- Tracking ball on top of a research quadcopter, seen by cameras all round the room.
- Datum: the ball's centre.
- Finished diameter 30 mm, including reflective tape 0.2 mm thick that is wrapped on afterwards.
- It sits on an upright aluminium stalk, 5 mm outside, which enters from below. The stalk's end lies 10 mm above the ball's centre and must set the ball's height.
- Nothing may show above the ball or break its upper outline.
- Loads are its own weight and light knocks. It stands high on the vehicle, so mass counts.
- Indoors; ten a year.

A solid ball would weigh about 14 g at the top of a thin stalk. A hollow print in PA12 with a 1 mm wall weighs about 3 g. Its outside is 29.6 mm, which the tape brings to 30.

The stalk enters a 5.3 mm bore, wide enough to slide on as printed with room for epoxy. Inside the lower pole a collar about 7 mm long grips it. Under the upper pole is a second, blind collar, whose floor lies 10 mm above the centre. The stalk's end stops there, which sets the height without measuring. Held at two places, the ball cannot rock, and the top stays closed for the tape.

Between the collars the bore is open to the hollow, so the loose powder is shaken out through it before the stalk goes in. No other hole is needed.

CAD program (OpenSCAD, mm):

```openscad
// Stalk marker.

$fn = 96;

SINTERED_GLUE = 0.3;  // play on the diameter for epoxy in a sintered bore, which is slid along its rod as printed
ROD_D = 5;
MARKER_D = 30;
MARKER_WALL = 1;
MARKER_COLLAR = 5;
FILM_T = 0.2;
through = false;

r = MARKER_D / 2 - FILM_T;
bore_d = ROD_D + SINTERED_GLUE;

module hollow() {
    difference() {
        circle(r - MARKER_WALL);
        for (y = [r - MARKER_COLLAR / 2, MARKER_COLLAR / 2 - r])
            translate([0, y])
                square([bore_d + 2 * MARKER_WALL, MARKER_COLLAR + (through ? 0 : 4)], center = true);
    }
}

module bore() {
    translate([-bore_d / 2, -MARKER_D / 2])
        square([bore_d, through ? MARKER_D : MARKER_D - MARKER_COLLAR]);
}

module ball() {
    rotate_extrude()
        intersection() {
            difference() {
                circle(r);
                hollow();
                bore();
            }
            translate([0, -MARKER_D / 2])
                square([MARKER_D / 2, MARKER_D]);
        }
}

ball();
```
